- One stands on each side of a tilting camera, and together they hold the nose of the frame in shape. 4,000 a year; one part should serve both sides.
- Datum: the tilt axis, x forward, y up; z = 0 is the plate's mid-plane.
- Lower deck: inner face at y -15, M2 screws at x -14 and -5.5, each reaching 4 mm in.
- Upper plate: inner face at y +10, one M2 screw at x -12, reaching 4 mm in. It ends at x -8.7.
- Camera side: at z 2.8.
- A rubber grommet sits on the axis: 6 mm long, with a 6.5 mm waist 2 mm long between 8 mm flanges. A 4 mm bush, clamped to the camera, is pressed into its 3.4 mm bore. The grommet must turn stiffly in the plate.
- A 2 mm peg on the bush, 7 mm behind the axis, turns with the camera. It must stop at 15° and 45° of upward tilt.
- Crash loads come through the camera. Used in the wet.

Threads decide the thickness. M2 screws enter the edges, and 4 mm leaves 1 mm of metal on each side of them. Small threads that take crash loads want strong metal, so I mill the plate from 7075-T6 and anodise it.

The grommet's waist is only 2 mm long, so a recess 8.8 mm wide and 1 mm deep on each face thins the plate to 2 mm there. The 6.4 mm seat squeezes the 6.5 mm waist by only 0.1 mm, but the bush swells the waist against it, which gives the stiff turning.

The peg runs in a curved slot 2.6 mm wide, 0.3 mm clear on each side. Its ends are placed so that the peg meets metal at 15° and at 45°.

The foot spans both lower screws, and a horn reaches back to the upper one. Two windows save weight. Both faces are alike, so the plate fits either side.

CAD program (CadQuery, mm):

```python
"""Camera plate. Both faces are alike, so one piece serves left and right."""

import math
import cadquery as cq

PLATE_T, ARM_T = 2, 4
STANDOFF_L = 19
MIDDLE_Z = PLATE_T + STANDOFF_L
ARM_Z = MIDDLE_Z + PLATE_T
BOTTOM_Z = ARM_Z + ARM_T
EDGE_BREAK, LEAD_IN = 0.3, 0.3
M2 = 2
FOOT_SCREW_YS = (37, 45.5)
HORN_SCREW_Y, HORN_END = 39, 42.3
PIVOT_Y, PIVOT_Z = 51, 12  # at every tilt a DJI O4 Pro camera clears the lower deck and the upper plate, with its back up to 10 behind the axis
TILT_LOW = 15
TILT_HIGH = 45
CHEEK_T = 4
CHEEK_FOOT, CHEEK_TOP = PIVOT_Z - BOTTOM_Z, PIVOT_Z - PLATE_T
FOOT_END = 3  # of the foot, beyond each of its screws
SEAT_D, RECESS_D, RECESS_DEPTH = 6.4, 8.8, 1
M2_TAP_DRILL, M2_THREAD_DEPTH, M2_DRILL_DEPTH = 1.6, 4.7, 5.4
TILT_SLOT_W = 2.6  # the bush's peg floats 0.3 clear of the metal
PEG_D = 2
PEG_REACH = 7


def rounded(corners):
    """A flat face inside corners (x, y, radius)."""
    points = [(x, y) for x, y, _ in corners]
    sketch = cq.Sketch().polygon(points + points[:1])
    for x, y, radius in corners:
        if radius:
            sketch = sketch.vertices(cq.selectors.NearestToPointSelector((x, y, 0))).fillet(radius).reset()
    return sketch


FOOT_TAPS = [y - PIVOT_Y for y in FOOT_SCREW_YS]
HORN_TAP = HORN_SCREW_Y - PIVOT_Y


def cheek_outline():
    """A camera plate about the tilt axis: +x forward, +y up in flight"""
    heel, toe, horn = FOOT_TAPS[0] - FOOT_END, FOOT_TAPS[1] + FOOT_END, HORN_END - PIVOT_Y
    foot = [(heel, CHEEK_FOOT, 0.6), (toe, CHEEK_FOOT, 0.6), (toe, -11, 3)]
    brow = [(4.6, -4.6, 5), (7.4, 7, 3), (3.8, 11.5, 2.5), (horn + 3, 11.5, 1.5), (horn + 1.5, CHEEK_TOP, 1.6)]
    back = [(HORN_TAP - 2.5, CHEEK_TOP, 1), (HORN_TAP - 2.5, 3.5, 2), (-10.8, -0.5, 2.5), (-10.8, -4, 2.5), (heel, -9, 2)]
    return rounded(foot + brow + back)


def cheek_windows():
    """One in the brow and one in the foot, to save weight."""
    brow = [(-8.6, 3.2, 1.1), (-8.6, 6.4, 1.1), (-4.4, 9.4, 1.1), (2.8, 9.4, 1.1), (5.4, 5.8, 1.1), (-3, 5.8, 4)]
    foot = [(-11.7, -13, 1.1), (-11.7, -8, 1.1), (-7.8, -8, 1.1), (-7.8, -13, 1.1)]
    return [rounded(brow), rounded(foot)]


def polar(radius, angle):
    """The point (x, y) at an angle in degrees."""
    return radius * math.cos(math.radians(angle)), radius * math.sin(math.radians(angle))


def tilt_slot(workplane):
    """Its ends meet the bush's peg at the lowest and the highest tilt."""
    short = math.degrees((TILT_SLOT_W - PEG_D) / 2 / PEG_REACH)
    start, end = 180 + TILT_LOW + short, 180 + TILT_HIGH - short
    middle = (start + end) / 2
    inner, outer = PEG_REACH - TILT_SLOT_W / 2, PEG_REACH + TILT_SLOT_W / 2
    return (
        workplane.moveTo(*polar(outer, start))
        .threePointArc(polar(outer, middle), polar(outer, end))
        .tangentArcPoint(polar(inner, end), relative=False)
        .threePointArc(polar(inner, middle), polar(inner, start))
        .tangentArcPoint(polar(outer, start), relative=False)
        .close()
    )


below = cq.Workplane("XY", origin=(0, 0, -CHEEK_T))
windows = below.placeSketch(*cheek_windows()).extrude(2 * CHEEK_T)
slot = tilt_slot(cq.Workplane("XY", origin=(0, 0, -CHEEK_T))).extrude(2 * CHEEK_T)

plate = (
    cq.Workplane("XY", origin=(0, 0, -CHEEK_T / 2))
    .placeSketch(cheek_outline())
    .extrude(CHEEK_T)
    .faces("|Z")
    .edges()
    .chamfer(EDGE_BREAK)
    .cut(windows)
    .cut(slot)
)
for side in (">Z", "<Z"):
    plate = plate.faces(side).workplane(origin=(0, 0, 0)).cboreHole(SEAT_D, RECESS_D, RECESS_DEPTH)
plate = (
    plate.edges("%CIRCLE")
    .filter(lambda edge: math.isclose(edge.radius(), SEAT_D / 2, rel_tol=1e-6))
    .chamfer(LEAD_IN)
)

mouths = [
    (cq.Workplane("XZ", origin=(0, CHEEK_FOOT, 0)), [(x, 0) for x in FOOT_TAPS]),
    (cq.Workplane("ZX", origin=(0, CHEEK_TOP, 0)), [(0, HORN_TAP)]),
]
for mouth, taps in mouths:
    plate = (
        plate.copyWorkplane(mouth)
        .pushPoints(taps)
        .hole(M2, M2_THREAD_DEPTH)
        .pushPoints(taps)
        .hole(M2_TAP_DRILL, M2_DRILL_DEPTH)
    )

result = plate
```
